This is the main fin block of a 205 W processor cooler, blown through along y by a 60 mm fan at about 11 l/s. We need 30,000 a year.

Datum: centre of the base plate's top, z up. The block is soldered to this flat, plated face, which ends at y = 54. Four 6 mm heat pipes run through it along x, at (y, z) = (-16.5, 50), (-9.8, 37), (16, 36.5) and (37, 47.5). They are slid in from the side and soldered with injected paste.

Two more fin blocks start at x = -28. The fan bracket's side flanges stand at x = ±29 and its top flange at z = 59.4. Fan screw heads reach back to y = -28.6. Two bracket tabs, 0.8 mm thick and centred on y = -23.9, come down to z = 56.3 at x = ±17.8 and must be held along y. A label 0.3 mm thick is stuck on top of the fins, from x = -28 to 21.5 and y = -23.3 to 28.

Air must not escape through the top or bottom. Cost matters more than looks.

Thirty-five fins at 1.6 mm pitch fill the 56 mm from x = -28 to 28. They are 0.3 mm aluminium 1050 strip, punched, collared, folded and zipped in a progressive die, then nickel plated for solder. The strip takes up 0.3 of each 1.6 mm, so about 80% of the inlet stays open.

Each fin is 58.5 mm tall and runs from y = -27, clear of the screw heads by 1.6 mm, to the end of the base. Its top and bottom edges fold over to the next fin, which sets the pitch and closes the channel, except for 1 mm beside each lock and in the first 3.6 mm of the top, which the bracket's flange covers. Dovetail tongues in sunk locks, two rows below and three above, hold the fins together.

The folds alone would still let some air out at the top. The base closes the gaps beside the lower locks, but the label leaves about 110 mm² open beside the upper ones, and the flange stands 0.9 mm above the fins, a slit of 50 mm². Together that is 6% of the open inlet. Once the bracket is on, 0.1 mm clear adhesive tape, 56 mm wide, therefore closes both, from y = -29 on the flange to the slope at y = 45. It has to be slit along the flange before the bracket can come off, and renewed afterwards. The program below builds the fins alone, so the tape has still to be added to the cooler's parts list and assembly steps. A plain slope would leave about 470 mm² more open, over the last 9 of the fins' 81 mm, so the die folds its edge over to the next fin as well. The outlet is then 53.5 mm tall, 9% less than the inlet.

The pipe holes are 6.1 mm with collars one pitch long, for a 0.05 mm solder gap. A 2 mm slot above each hole lets paste in, at the cost of parting the collar there. A slot 1 mm wide and 2.5 mm deep across the top takes the tabs with 0.1 mm on each face. The upper rear corner is cut off at a slope.

The part in build123d (millimetres):

```python
"""Main fin stack; x = 0 here is x = 28 from the brief's datum."""

from build123d import *

BASE_L = 108
FIN_T, FIN_PITCH, FIN_H, FOLD_R = 0.3, 1.6, 58.5, 0.2
MAIN_FINS = 35
FIN_FRONT = -27  # leaves room for the fan screws' heads
FIN_REAR = BASE_L / 2
SLOPE_L, SLOPE_H = 9, 5  # cut upper rear corner
POST_ROOM_Y, POST_ROOM_H = 41, 8  # a notch at the lower rear, which this block does not use
LOCKS, LOCK_W, LOCK_TAB, LOCK_DROP = (-12.5, 11.5, 35), 4.4, 2.4, 0.6  # rows of zipper locks
LOW_LOCKS = LOCKS[:2]  # those along the bottom
DOVETAIL_NECK, DOVETAIL_W, DOVETAIL_L = 0.8, 1.3, 0.6  # each lock's tongue, and its socket in the next fin
TAB_SLOT, TAB_SLOT_DEPTH = (-24.4, -23.4), 2.5  # across the top, for the bracket's tabs
FIN_HOLE, PASTE_W, PASTE_H = 6.1, 2, 5.8  # collared hole, and the slot over it for solder paste
PIPES = [(-20, -16.5, 50), (-11, -9.8, 37), (11, 16, 36.5), (21.5, 37, 47.5)]


def rectangle(x0, x1, y0, y1, radius=0):
    """A rectangle from its limits."""
    with BuildSketch() as shape:
        Rectangle(x1 - x0, y1 - y0)
        if radius:
            fillet(shape.vertices(), radius)
    return Pos((x0 + x1) / 2, (y0 + y1) / 2) * shape.sketch


def fin_edge(start, end, z, drop, locks):
    """Corners (y, z) of a fin's top or bottom edge, sunk at each lock, and the stretches of it that are folded over."""
    corners, folds = [(start, z)], []
    for y in [y for y in locks if start < y < end]:
        a, b = y - LOCK_W / 2, y + LOCK_W / 2
        corners += [(a, z), (a + LOCK_DROP, z + drop), (b - LOCK_DROP, z + drop), (b, z)]
        folds += [(start, a, z), (y - LOCK_TAB / 2, y + LOCK_TAB / 2, z + drop)]
        start = b
    return corners + [(end, z)], folds + [(start, end, z)]


def fin_outline(front, rear, post_room=False):
    """Corners of one fin, its bottom folds and its top folds."""
    bottom, low_folds = fin_edge(front, POST_ROOM_Y if post_room else rear, 0, LOCK_DROP, LOW_LOCKS)
    top, top_folds = fin_edge(max(front, TAB_SLOT[1]), min(rear, FIN_REAR - SLOPE_L), FIN_H, -LOCK_DROP, LOCKS)
    if front < TAB_SLOT[0]:
        top = [(front, FIN_H), (TAB_SLOT[0], FIN_H), *[(y, FIN_H - TAB_SLOT_DEPTH) for y in TAB_SLOT], *top]
    if post_room:
        bottom += [(POST_ROOM_Y, POST_ROOM_H), (rear, POST_ROOM_H)]
    if rear == FIN_REAR:
        top += [(rear, FIN_H - SLOPE_H)]
    return bottom + top[::-1], low_folds, top_folds


def fin_holes(front, rear):
    return [(y, z) for _, y, z in PIPES if front < y < rear]


def dovetails(front, rear):
    """The sockets in a fin's locks; one pitch further on, the same shapes are its tongues."""
    with BuildPart() as tails:
        for locks, z in ((LOW_LOCKS, LOCK_DROP), (LOCKS, FIN_H - LOCK_DROP - FIN_T)):
            with BuildSketch(Plane.XY.offset(z)):
                with Locations([(0, y) for y in locks if front < y < rear]):
                    Polygon((0, DOVETAIL_NECK / 2), (-DOVETAIL_L, DOVETAIL_W / 2), (-DOVETAIL_L, -DOVETAIL_W / 2), (0, -DOVETAIL_NECK / 2), align=None)
            extrude(amount=FIN_T)
    return tails.part


def fin_stack(count, front, rear, post_room=False):  # the hooked fins are drawn as one solid
    """Zipper fins from x = 0 toward -x; each one's folds and collars reach the next, and its tongues lock in that one's sockets."""
    corners, low_folds, top_folds = fin_outline(front, rear, post_room)
    with BuildPart() as fin:
        with BuildSketch(Plane.YZ):
            Polygon(*corners, align=None)
        extrude(amount=-FIN_T)
        with BuildSketch(Plane.YZ):
            add([rectangle(a, b, z, z + FIN_T) for a, b, z in low_folds])
            add([rectangle(a, b, z - FIN_T, z) for a, b, z in top_folds])
            if rear == FIN_REAR:  # the slope's edge is folded over too
                low, high = Vector(rear, FIN_H - SLOPE_H), Vector(rear - SLOPE_L, FIN_H)
                inward = Vector(-SLOPE_H, -SLOPE_L).normalized() * FIN_T
                Polygon(low, high, high + inward, low + inward, align=None)
            with Locations(fin_holes(front, rear)):
                Circle(FIN_HOLE / 2 + FIN_T)
        extrude(amount=-FIN_PITCH)
        top_edges = fin.edges().filter_by(Axis.Y).group_by(Axis.X)[-1].group_by(Axis.Z)[-1]
        fillet(top_edges.filter_by_position(Axis.Y, TAB_SLOT[1], rear), FOLD_R)
        with BuildSketch(Plane.YZ):  # the paste slot is plainly pierced, and parts the collar
            with Locations(fin_holes(front, rear)):
                Circle(FIN_HOLE / 2)
                with Locations((0, PASTE_H / 2)):
                    SlotOverall(PASTE_H, PASTE_W, rotation=90)
        extrude(amount=-FIN_PITCH, mode=Mode.SUBTRACT)
        add(dovetails(front, rear), mode=Mode.SUBTRACT)
    with BuildPart() as stack:
        with Locations([(-k * FIN_PITCH, 0, 0) for k in range(count)]):
            add(fin.part)
        with Locations([(-k * FIN_PITCH, 0, 0) for k in range(1, count)]):  # the last fin's tongues are cut off
            add(dovetails(front, rear))
    return stack.part


MAIN_STACK = (MAIN_FINS, FIN_FRONT, FIN_REAR)

result = fin_stack(*MAIN_STACK)
```
